Between a computer module and the cooled aluminium panel that it faces there is a gap of 4.6 mm. Bridge most of it with a part that passes 20 W. The module's hot face is 46 x 42 mm, centred on the datum. Against it goes a soft thermal pad, 44 x 40, which works at 1.6 mm thickness and conducts 6 W/mK. The panel has M3 threads at (±27, 0), and pillars 5.5 mm across stand at (±38, ±26).

Nothing hard may touch the module. It sits inside a sealed housing, so corrosion isn't a concern, but vibration is. 100 a year.

Filling the whole 4.6 mm with pad would cost 0.0046 / (6 x 0.00176) x 20 W = 9 K. With metal in the gap, the 1.6 mm of pad that is left costs 3 K. So this is a 3 mm plate of 6061-T6.

It measures 66 x 42 mm, longer than the pad, which brings the two screws out beside it. Their heads are countersunk 1.9 mm deep, flush with the surface and 1.6 mm clear of the pad's ends, so no steel can reach the module while the screws are tight. A nylon locking patch on their threads keeps vibration from backing them out. The outline stays clear of the pillars.

Rolled sheet is flat enough as it comes for a thin film of thermal paste on the panel side. That makes milling needless: the outline is cut by laser, the holes are drilled and sunk in a jig, and the plate is tumbled to take off burrs that would hold it away from the panel.

The part in CadQuery (millimetres):

```python
"""Heat spreader."""

import cadquery as cq

CLEARANCE = {2: 2.4, 3: 3.4, 4: 4.5, 5: 5.5, 6: 6.6, 8: 9}
SUNK_HEAD = 2.24  # ISO 10642: head over thread diameter
SPREADER, SPREADER_SCREWS = (66, 42, 3), [(-27, 0), (27, 0)]

plate = (
    cq.Workplane("XY")
    .box(*SPREADER, centered=(True, True, False))
    .edges("|Z")
    .fillet(4)
    .faces(">Z")
    .workplane(origin=(0, 0, SPREADER[2]))
    .pushPoints(SPREADER_SCREWS)
    .cskHole(CLEARANCE[3], SUNK_HEAD * 3, 90)
)

result = plate
```
